Design the former that insulates one choke coil from its core leg. Take y along the leg from the middle of the core window, z forward from the leg's rear face. The leg is 30 mm wide and 78 deep; the window runs to y ±46.5. The next leg stands 30 mm away and carries an equal coil. Below the window the core continues to y -76.5.

The coil is foil 80 mm wide, built up 9.5 mm thick on a mandrel, and slips on from the upper end; a loose cheek 2 mm thick then closes that end. Under the first turn, on the middle of the front, lies a copper lead 18 x 3 mm, which leaves downward across the core. Bare copper keeps 5.5 mm from the core, measured over surfaces. The link is at up to 780 V, the coil at up to 110 °C. Quantity: 8,000 a year.

The coil arrives ready wound, so the former is a tube with one flange, at its lower end. It is 91 mm long in the 93 mm window, and its last 2 mm are left for the cheek.

Glass-filled, flame-retardant polyamide is moulded between two jaws that open sideways. Slides from both ends form the bore. It is tightest in the middle, 30.3 x 78.3 mm, and widens toward the ends for draft. The walls are about 2 mm.

The flange reaches 12.3 mm out from the leg at the sides, past the winding. Two neighbours leave 5.4 mm between them. A notch 19 mm wide in its front lets the lead out. Its sides would lock the jaws, so a finger on the lower slide, in front of the tongue, forms it and draws out downward.

From there a tongue runs under the lead to y -83, which is 6.5 mm beyond the core's edge. It is 30 mm wide and so stands out 6 mm on each side of the lead. Both paths exceed 5.5 mm.

The model, in CadQuery:

```python
"""Bobbin."""

import math
import cadquery as cq

HEIGHT, DEPTH = 680, 310
MOULD_R = 0.5  # inside radius of the mouldings
DRAFT = 1
LEG = 30
STACK = 78
BOBBIN_PLAY, BOBBIN_WALL, BOBBIN_FLANGE, BOBBIN_L = 0.15, 2.3, 2, 91
COIL_L, COIL_BUILD = BOBBIN_L - 2 * BOBBIN_FLANGE, 9.5
BAR_T = 3
START_Z = STACK + BOBBIN_WALL
LEAD_W = 18
APRON_Y = -83


def tan(degrees):
    return math.tan(math.radians(degrees))


def drafted(profile, draft):
    """A block that has this profile at x = 0 and narrows toward both sides."""
    end = profile.offset2D(-LEG * tan(draft), "intersection")[0]
    left, right = (
        cq.Solid.makeLoft([profile, end.moved(cq.Location(cq.Vector(x, 0, 0)))]) for x in (-LEG, LEG)
    )
    return cq.Workplane(obj=left).union(cq.Workplane(obj=right))


def round_leg(grow, front):
    """The section of a core leg, grown all round, and by more toward the front."""
    return cq.Workplane("XZ", origin=(0, 0, (STACK + front) / 2)).rect(LEG + 2 * grow, STACK + 2 * grow + front)


# the bore widens from the middle toward both ends
bore_grow = BOBBIN_PLAY - APRON_Y * tan(DRAFT / 2)
bore = (
    cq.Workplane("XZ", origin=(0, -APRON_Y, STACK / 2))
    .rect(LEG + 2 * bore_grow, STACK + 2 * bore_grow)
    .extrude(-APRON_Y, taper=DRAFT / 2)
    .edges()
    .filter(lambda e: e.BoundingBox().ylen > 1)
    .fillet(MOULD_R)
    .mirror("XZ", union=True)
)

# the flange thins toward its sides
winding = drafted(cq.Workplane("YZ").rect(COIL_L, DEPTH).val(), -DRAFT)
flange = (
    round_leg(BOBBIN_WALL + COIL_BUILD + 0.5, BAR_T - 1)
    .extrude(BOBBIN_L / 2)
    .edges("|Y")
    .fillet(COIL_BUILD)
    .cut(winding)
)
tube = round_leg(BOBBIN_WALL, 0).extrude(BOBBIN_L / 2, both=True).edges("|Y").fillet(BOBBIN_WALL)

# round the corner between the tube and the flange
tube_x = LEG / 2 + BOBBIN_WALL
bobbin = (
    flange.union(tube)
    .edges(
        cq.selectors.BoxSelector(
            (-tube_x - 0.5, 1 - BOBBIN_L / 2, -BOBBIN_WALL - 0.5),
            (tube_x + 0.5, 1 - COIL_L / 2, START_Z + 0.5),
            boundingbox=True,
        )
    )
    .fillet(MOULD_R)
)

# the middle section, narrowing toward both sides, gives the draft
middle = bobbin.copyWorkplane(cq.Workplane("YZ")).section().faces().val()
bobbin = bobbin.intersect(drafted(middle.outerWire(), DRAFT / 2))

# keeps the start lead off the core
apron = (
    cq.Workplane("YZ", origin=(0, APRON_Y / 2, (STACK + START_Z) / 2))
    .rect(-APRON_Y, BOBBIN_WALL)
    .extrude(LEG / 2, both=True, taper=DRAFT / 2)
)
bobbin = bobbin.union(apron).cut(bore)

# the start lead leaves here
lead_slot = cq.Workplane("XY", origin=(0, 0, START_Z)).box(
    LEAD_W + 1, 2 * HEIGHT, DEPTH - START_Z, centered=(True, True, False)
)
result = bobbin.cut(lead_slot)
```
